A free-standing lifting arm needs a base that keeps it upright and that a pallet truck can carry. Heights count from the floor.

- Load: 250 kg hung 3.22 m from the centre, in any direction, plus 145 kg·m from the arm's own overhang. It must not tip below 1.3 times that load.
- The rest of the machine weighs about 490 kg; the truck lifts 2,500 kg.
- Four levelling feet with M24 studs, on a 960 mm square. Their tops stand 175 mm up and are turned with a 12 mm key from above.
- Underside 110 mm up, flat for the forks and for four welded angle legs.
- The arm's pedestal is held on top by four M16 bolts on a 560 mm square.
- Two spirit levels on top, near two neighbouring edges, each with two M4 screws 44 mm apart.
- Not over 1.3 m wide. 60 a year.

The part has to be heavy, flat and cheap per kilogram, so it is one flame-cut S235 plate. At 1,150 mm square and 180 thick, with 100 mm cut off each corner, it weighs about 1,830 kg. The machine then totals about 2,325 kg, which the truck can lift. It tips at (2,325 × 0.48 − 145) / 2.74 = about 354 kg, or 1.4 times the load.

Each foot has 50 mm of M24 thread at the underside, about two diameters. Above it a 25 mm bore and a 65 mm well let the key down to the stud. The M16 holes are blind, with 36 mm of thread, so nothing shows below where the forks slide.

Turning 1.8 tonnes over costs crane time. All holes are therefore made from above, except the feet's threads, which lie too deep.

CAD program (CadQuery, mm):

```python
"""Ballast slab. Its underside lies on z = 0, 110 above the floor; only BASE counts from the floor."""

import math
import cadquery as cq

SLAB, SLAB_T, SLAB_CORNER = 1150, 180, 100  # 1850 kg with its legs and feet
FORK_ROOM = 110  # under the slab, for a pallet truck
BASE = FORK_ROOM + SLAB_T
FOOT_GRID = 960
FOOT_THREAD = 24
FOOT_WELL, FOOT_WELL_DEEP = 65, 40  # a key reaches each foot's stud from above
FOOT_BORE, FOOT_GRIP = 25, 50
LEVEL_AT, LEVEL_SCREWS = 515, 44
PLATE_GRID = 560
PLATE_TAP = 36
TAP_DRILL = {4: 3.3, 5: 4.2, 6: 5, 8: 6.8, 10: 8.5, 12: 10.2, 16: 14, 24: 21}
DRILL_POINT = 118


def tan(angle):
    return math.tan(math.radians(angle))


def grid(across, along):
    return [(a * across / 2, b * along / 2) for a in (-1, 1) for b in (-1, 1)]


LEVELS = [
    cq.Location((0, 0, 0), (0, 0, 1), angle) * cq.Location((0, -LEVEL_AT, BASE))
    for angle in (0, -90)
]


def hole(body, points, d, deep=None):
    return body.faces(">Z").workplane().pushPoints(points).hole(d, deep)


def tapped(body, points, d, deep, drilled):
    body = hole(body, points, d, deep)
    return hole(body, points, TAP_DRILL[d], drilled)


def level_screws():
    return [
        (place * cq.Location((x, 0, 0))).toTuple()[0][:2]
        for place in LEVELS
        for x in (-LEVEL_SCREWS / 2, LEVEL_SCREWS / 2)
    ]


slab = (
    cq.Workplane("XY")
    .rect(SLAB, SLAB)
    .extrude(SLAB_T)
    .edges("|Z")
    .chamfer(SLAB_CORNER)
)

well = (
    cq.Workplane("XZ")
    .polyline([
        (0, 0),
        (FOOT_WELL / 2, 0),
        (FOOT_WELL / 2, -FOOT_WELL_DEEP),
        (0, -FOOT_WELL_DEEP - FOOT_WELL / 2 / tan(DRILL_POINT / 2)),
    ])
    .close()
    .revolve(360, (0, 0), (0, 1))
)
feet = grid(FOOT_GRID, FOOT_GRID)
for x, y in feet:
    slab = slab.cut(well.translate((x, y, SLAB_T)))
slab = hole(slab, feet, FOOT_BORE, SLAB_T - FOOT_GRIP)
slab = hole(slab, feet, FOOT_THREAD)

slab = tapped(slab, grid(PLATE_GRID, PLATE_GRID), 16, PLATE_TAP, PLATE_TAP + 8)
slab = tapped(slab, level_screws(), 4, 10, 13)

result = slab
```
